A small gearmotor opens the extinguisher's valve by drawing in a 1.5 mm steel cord. We need one part to go on the motor's shaft and pull the cord by at least 20 mm in a 120° turn.

The motor is limited to 2.5 N m. Its shaft is 8 mm in diameter with a flat 3 mm from the centre. The shaft passes through a 4 mm mounting plate, and this part turns 0.5 mm in front of it. The motor's M4 screws have heads 7.6 mm across and 2.2 mm high on the plate's front, two of them 19.8 mm from the shaft. The plate has a curved slot of 13 mm radius for a 4 mm pin, which must stop the turn at both ends. Seen from the front, the part turns clockwise to draw the cord in, and the slot's middle lies 132° anticlockwise from the way the cord leaves. The cord leaves forward, about 33° out of the plane of rotation, and needs up to 200 N of pull if the valve sticks. It has to be replaceable. One a year.

A cord hole at 14.8 mm radius moves 2 × 14.8 × sin 60° = 25.6 mm in a 120° turn. With the cord 33° out of plane, about 21 mm of that is drawn in. At mid-turn, where the cord's lever is longest, the pull is still 2.5 / (0.0148 × cos 33°) = 200 N.

The crank is turned from aluminium 6061: a disc 36 mm across and 5 mm thick on a hub 20 mm across and 7 mm long. The hub faces the plate and holds the M4 set screw on the shaft's flat. It also leaves 7 mm behind the disc, where the cord's end is crimped, so a new cord is simply threaded through its 2 mm hole. Near mid-turn the crimp passes over the head of a motor screw, where only 7 + 0.5 − 2.2 = 5.3 mm is free. Crimp and cord end together must therefore stand out no more than 4.5 mm behind the disc, or they can jam the crank with the valve half open.

The 4 mm stop pin is pressed into the disc at 13 mm radius and passes the hub with 1 mm to spare on its way to the slot. At the stops it takes 2.5 / 0.013 = 192 N.

The part in CadQuery (millimetres):

```python
"""Valve crank. The cord leaves its face, and is crimped behind it. Its pin runs in a slot of the mounting plate. z = 0 is the hub's end, 0.5 mm in front of that plate"""

import math
import cadquery as cq

PIN_D = 4
SMALL_SHAFT_D = 8
CRANK_HUB = (20, 7)
CRANK_DISC = (36, 12)
CRANK_SCREW_Z = 3.5
CORD_AT = (14.8, 15)
STOP_PIN_AT = (13, 240)


def polar(radius, degrees):
    return radius * math.cos(math.radians(degrees)), radius * math.sin(math.radians(degrees))


def turned(outside, bore):
    """A turned piece, from two lists of (radius, z) that both rise in z."""
    return cq.Workplane("XZ").polyline([*outside, *reversed(bore)]).close().revolve(360, (0, 0), (0, 1))


def plain_bore(d, start, end, lead=0.4):
    return [(d / 2 + lead, start), (d / 2, start + lead), (d / 2, end - lead), (d / 2 + lead, end)]


CRANK_OUTSIDE = [(CRANK_HUB[0] / 2 - 0.5, 0), (CRANK_HUB[0] / 2, 0.5), (CRANK_HUB[0] / 2, CRANK_HUB[1]),
                 (CRANK_DISC[0] / 2, CRANK_HUB[1]), (CRANK_DISC[0] / 2, CRANK_DISC[1] - 0.5), (CRANK_DISC[0] / 2 - 0.5, CRANK_DISC[1])]
CRANK_HOLES = [(polar(*CORD_AT), 2), (polar(*STOP_PIN_AT), PIN_D)]

crank = turned(CRANK_OUTSIDE, plain_bore(SMALL_SHAFT_D, 0, CRANK_DISC[1]))
crank = crank.cut(cq.Workplane("YZ").center(0, CRANK_SCREW_Z).circle(2).extrude(CRANK_HUB[0]))  # M4 set screw
for at, d in CRANK_HOLES:
    crank = crank.cut(cq.Workplane("XY", origin=(*at, CRANK_HUB[1])).circle(d / 2).extrude(CRANK_DISC[1]))

result = crank
```
